- One of four rods that clamp an electric cylinder's body together, end to end.
- Datum: upper face of the foot flange, which is cast steel, 10 mm thick and tapped M6.
- The stack above is 805 mm high. Square housings with 7 mm holes fill the first 193 mm, and a 10 mm end cap the last.
- In between, the rod stands free beside a 70 mm round barrel, 48 mm from the cylinder's axis.
- An M6 lock nut, 7 mm high, sits on the cap.
- The fitter must be able to hold the rod while he tightens the nut.
- Worst load: the piston hits its end buffer and pushes the cap off with 16.8 kN, shared by the four.
- 1,920 a year.

Each rod's share of the hit is 16.8 / 4 = 4.2 kN. The nut is tightened to the same force, so that the cap stays seated: 0.2 × 4,200 N × 0.006 m = 5 N m, over the lock nut's own drag. The rod is about a third as stiff as its share of the aluminium barrel and housings, so a quarter of the hit comes on top: 4.2 + 4.2 / 4 = 5.25 kN. The M6 thread is the weakest section: 5,250 N / 20.1 mm² = 261 MPa, within the yield of C45. Bright 6 mm rod needs no turning, only cutting to length, threading and two milled flats, and it passes the 7 mm holes freely.

It is 822 mm long. The foot enters the flange by 9 mm, and the thread's last turn is a run-out that stops on the flange's face, so the rod runs home to a definite depth. The top ends 1 mm above the lock nut. The upper thread is 16 mm long and continues 8 mm below the nut's seat, so the nut can't run out of thread before it clamps.

Two flats, 5 mm across and 10 mm long, lie 9 mm under the cap, where a spanner reaches them. They leave 26 mm² of section, more than the thread. The rod is blackened.

CAD program (CadQuery, mm):

```python
"""Tie rod. A stud: a spanner on its flats runs it home in the foot flange, and holds it while its nut is tightened. Origin at its foot end, 9 mm below the flange's upper face."""

import cadquery as cq

TIE_D = 6
TIE_L = 822
TIE_FLATS = 5
TIE_FLATS_L = 10
TIE_FLATS_Z = 790
SIDES = (-1, 1)

flats = (
    cq.Workplane("XY", origin=(0, 0, TIE_FLATS_Z))
    .pushPoints([(s * (TIE_FLATS + TIE_D) / 2, 0) for s in SIDES])
    .box(TIE_D, TIE_D, TIE_FLATS_L)
)

result = cq.Workplane("XY").circle(TIE_D / 2).extrude(TIE_L).cut(flats)
```
